A robot's lower body is an oval skirt, and a coloured hip covers the gap between the skirt and the waist plate above it. One hip piece goes in front and one behind.

Heights are from the floor, the rest from the body's vertical axis.

- The skirt's outer surface, half width x half depth: 164 x 139 at 690, 164 x 135 at 740, 153 x 122 at 790, 139 x 108 at 830. Its shape carries on to 120 x 90 at 875, but the skirt itself stops at 808.
- The waist plate's underside is at 846.
- The front piece hangs the lower shells, about 50 N, from the waist plate.
- The rear piece comes away backward with the skirt's rear half, for service.
- Visible; visitors bump into it.
- 400 pieces a year.

Front and rear of the skirt are alike, so one shape serves both and needs one tool. I vacuum-form it in ABS, 2.5 mm thick. The split at the skirt's widest line lets each half leave the tool without an undercut, and lets the rear one draw straight back.

The inner face is the one that must fit, so the sheet is formed over a raised tool that gives that face directly. It follows the skirt 0.2 mm off, which is the glue line.

In front, the upper edge is glued to the waist plate across a 0.1 mm gap. The lower edge is routed to a curve that dips from about 787 mm at the sides to 692 mm in the middle. It overlaps the skirt by some 20 mm at the sides and 116 mm at the centre, an ample bond for 50 N. The ends stop 0.1 mm short of the split, so the halves meet without rubbing.

CAD program (CadQuery, mm):

```python
"""Hip half."""

import math
import cadquery as cq

WALL = 2.5
BOND = 0.2
LAP, BUTT = WALL + BOND, BOND / 2  # BUTT: what a trimmed edge stands back from its seam
HIP_Z = 846
SKIRT_ROWS = [(435, 126, 112), (470, 126, 112), (530, 132, 116), (580, 141, 123), (630, 153, 132), (690, 164, 139), (740, 164, 135), (790, 153, 122), (830, 139, 108), (875, 120, 90)]  # z, half width, half depth
HIP_SEAM = ((0, 692), (40, 699), (72, 719), (115, 761), (155, 787), (180, 795))  # x, z


def eased(rows, count):
    """Rows at even steps on a smooth curve through the given ones."""
    steps = [math.dist(a, b) for a, b in zip(rows, rows[1:])]
    rates = [[(v - u) / h for u, v in zip(a, b)] for a, b, h in zip(rows, rows[1:], steps)]
    slopes = [rates[0], *([(p * k + q * h) / (h + k) for p, q in zip(a, b)] for a, b, h, k in zip(rates, rates[1:], steps, steps[1:])), rates[-1]]
    out = []
    for i in range(count):
        s, k = i * sum(steps) / (count - 1), 0
        while k < len(steps) - 1 and s > steps[k]:
            s, k = s - steps[k], k + 1
        t, h = s / steps[k], steps[k]
        out.append([(1 + 2 * t) * (1 - t) ** 2 * a + t * (1 - t) ** 2 * h * p + t * t * (3 - 2 * t) * b + t * t * (t - 1) * h * q for a, b, p, q in zip(rows[k], rows[k + 1], slopes[k], slopes[k + 1])])
    return out


BEARINGS = [15 * k for k in range(3, 27)]


def oval(z, half, depth):
    """A level elliptical section as 24 points."""
    return [cq.Vector(half * math.sin(math.radians(b)), depth * math.cos(math.radians(b)), z) for b in BEARINGS]


def skin(sections, out=0.0):
    """The solid lofted through the level sections, grown by out along its normals."""
    wires = []
    for i, ring in enumerate(sections):
        below, above = sections[max(i - 1, 0)], sections[min(i + 1, len(sections) - 1)]
        points = [p + (above[k] - below[k]).cross(ring[(k + 1) % len(ring)] - ring[k - 1]).normalized() * out for k, p in enumerate(ring)]
        if i in (0, len(sections) - 1):
            # the end sections stay flat
            end = sum(p.z for p in points) / len(points)
            points = [cq.Vector(p.x, p.y, end) for p in points]
        edge = cq.Edge.makeSpline(points, periodic=True, parameters=list(range(len(points) + 1)))
        wires.append(cq.Wire.assembleEdges([edge]))
    return cq.Solid.makeLoft(wires)


def skirt_skin(out=0.0):
    return cq.Workplane(obj=skin([oval(*row) for row in eased(SKIRT_ROWS, 20)], out))


def hip_blank():
    x = HIP_SEAM[-1][0]
    return (
        cq.Workplane("XZ")
        .workplane(offset=BUTT)
        .spline([*[(-x, z) for x, z in HIP_SEAM[:0:-1]], *HIP_SEAM])
        .lineTo(x, HIP_Z - BUTT)
        .lineTo(-x, HIP_Z - BUTT)
        .close()
        .extrude(200)
    )


result = skirt_skin(LAP).intersect(hip_blank()).cut(skirt_skin(BOND))
```
